- Quantity: 150,000 a year.
- Job: joins the glass-filled polypropylene hub of a car's radiator fan to the motor's steel shaft.
- Datum: the face under the hub nut, on the shaft's axis.
- Shaft: 8 h6, with one flat 3.2 mm from the axis. A 12 mm shoulder lies 8 mm behind the datum.
- Nut: M6 with a 14.2 mm flange, tightened to 4 N m. It must clamp without loosening over the years.
- Hub: offers room up to 28 mm across, from the datum to 6 mm behind it, in a boss of 33 mm that keeps 2.5 mm of plastic round the part. It weighs about 0.3 kg with its blades.
- Loads: 2.5 N m when the motor stalls, and 10 g shocks.
- Environment: -40 to 105 °C, splash water.
- Assembly: pushed onto the shaft from the front, without force.

Hot polypropylene can carry neither the shaft's flat nor the nut. At 4 N m the nut pulls about 3,300 N, so the part runs the full 8 mm from nut to shoulder and keeps that clamp steel on steel.

Toward the hub, 16 teeth spread the torque: 28 mm over the tips, 21 mm at the roots and 4 mm long. With some 3 mm of straight flank each, 2.5 N m gives about 1 MPa on the plastic. Behind them a 16 mm neck leaves a step, which plastic can grip from the rear.

Teeth, neck and D-bore all lie along one axis, so the part is pressed and sintered in steel without machining. Rounded tooth edges spare both punch and plastic.

The bore is 8.06 mm, which leaves play for a thin zinc-flake coat, and a 0.5 mm chamfer at the rear finds the shaft.

The part in CadQuery (millimetres):

```python
"""Hub insert."""

from math import cos, radians, sin, sqrt
import cadquery as cq

TEETH, TEETH_D, TEETH_ROOT_D, TEETH_T, HUB_INSERT_D, HUB_INSERT_L = 16, 28, 21, 4, 16, 8
SHAFT_D = 8
SHAFT_FLAT = 3.2
SHAFT_PLAY, BORE_LEAD = 0.06, 0.5  # the shaft is bought to size, so the sintered bore takes the play


def polar(r, angle):
    return r * cos(radians(angle)), r * sin(radians(angle))


def make_hub_insert():
    step = 360 / TEETH
    outline = [polar(d / 2, (i + part) * step) for i in range(TEETH)
               for d, part in ((TEETH_ROOT_D, -0.34), (TEETH_D, -0.16), (TEETH_D, 0.16), (TEETH_ROOT_D, 0.34))]
    teeth = cq.Workplane("XY").polyline(outline).close().extrude(-TEETH_T).edges("|Z").fillet(0.4)
    hub = (
        cq.Workplane("XY", origin=(0, 0, -TEETH_T))
        .circle(HUB_INSERT_D / 2)
        .extrude(TEETH_T - HUB_INSERT_L)
    )

    # D-shaped bore, with its flat on +x
    bore_r = (SHAFT_D + SHAFT_PLAY) / 2
    flat_x = SHAFT_FLAT + SHAFT_PLAY / 2
    flat_y = sqrt(bore_r**2 - flat_x**2)
    bore = (
        cq.Workplane("XY")
        .moveTo(flat_x, -flat_y)
        .threePointArc((-bore_r, 0), (flat_x, flat_y))
        .close()
        .extrude(-HUB_INSERT_L)
    )

    bore_edges = cq.selectors.BoxSelector(
        (-SHAFT_D * 0.6, -SHAFT_D * 0.6, -HUB_INSERT_L - 0.1),
        (SHAFT_D * 0.6, SHAFT_D * 0.6, -HUB_INSERT_L + 0.1),
        boundingbox=True,
    )
    return teeth.union(hub).cut(bore).faces("<Z").edges(bore_edges).chamfer(BORE_LEAD)


result = make_hub_insert()
```
